Each handle of a bolt cutter has a hollow arm between a forged head and a rubber grip, and the whole tool must stay light. The head offers a flat-oval shank, 18.4 x 9 mm and 35 mm long, with a round hollow 2 mm deep in one flat face, centred 17 mm from the arm's mouth; there is no welding. At the far end the grip, bored 18.2 mm to stretch over a round arm, covers the stretch from 162 to 265 mm from the mouth. A hand pushes with 400 N at 215 mm, in the plane of the shank's long side. The tool is used in the rain, and 100,000 arms are needed a year.

Round S355 tube, 19 x 2 mm, is cheap, light and the right size for the grip to stretch over. It is sawn to 265 mm, and only its mouth needs shaping.

A tapered die flattens the mouth to 22.4 x 13 mm outside, which fits the shank. That section has the same girth as the round tube, about 59.7 mm, so the wall bends without stretching. The section returns gradually to round by 158 mm, just ahead of the grip.

The long side lies in the plane of bending. Where the shank ends, the moment is 400 N x 180 mm = 72 N·m, and 463 mm³ of section modulus keeps the stress at 156 MPa, under half the yield.

Once the mouth is pressed over the shank, a ball punch dents the wall 2 mm into the hollow and locks the two together. Powder coating follows, over arm and head in one go.

The part in FreeCAD (millimetres):

```python
"""Handle tube."""

import FreeCAD as App
import Part
from FreeCAD import Vector

TUBE_L, TUBE_D, TUBE_W, TUBE_H = 265, 19, 22.4, 13
TUBE_WALL, SHANK_L, DENT_AT, DENT_R, DENT_DEPTH = 2, 35, 17, 8, 2
TUBE = [(0, TUBE_W, TUBE_H), (SHANK_L, TUBE_W, TUBE_H), (42, 21.4, 14.8), (158, TUBE_D, TUBE_D), (TUBE_L, TUBE_D, TUBE_D)]


def oval(along, width, height):
    if width > height:
        r = height / 2
        y = width / 2 - r
        a, b = Vector(along, -y, -r), Vector(along, y, -r)
        c, d = Vector(along, y, r), Vector(along, -y, r)
        return Part.Wire([
            Part.LineSegment(a, b).toShape(),
            Part.Arc(b, Vector(along, width / 2, 0), c).toShape(),
            Part.LineSegment(c, d).toShape(),
            Part.Arc(d, Vector(along, -width / 2, 0), a).toShape(),
        ])
    section = Part.Wire([Part.makeCircle(width / 2)])
    # x to y, y to z, z to x: the circle starts on the +y side
    section.Placement = App.Placement(Vector(along, 0, 0), App.Rotation(Vector(1, 1, 1), 120))
    return section


def dent(radius):
    # with the axis along -x, the seam of the sphere lies below, clear of the dent
    return Part.makeSphere(radius, Vector(DENT_AT, 0, DENT_DEPTH - DENT_R - TUBE_H / 2), Vector(-1, 0, 0))


def loft(sections):
    return Part.makeLoft([oval(*section) for section in sections], True, True)


bore = loft(
    [(along, width - 2 * TUBE_WALL, height - 2 * TUBE_WALL) for along, width, height in TUBE]
).cut(dent(DENT_R + TUBE_WALL))
tube = loft(TUBE).cut(dent(DENT_R)).cut(bore).removeSplitter()

result = tube
Part.show(result)
```
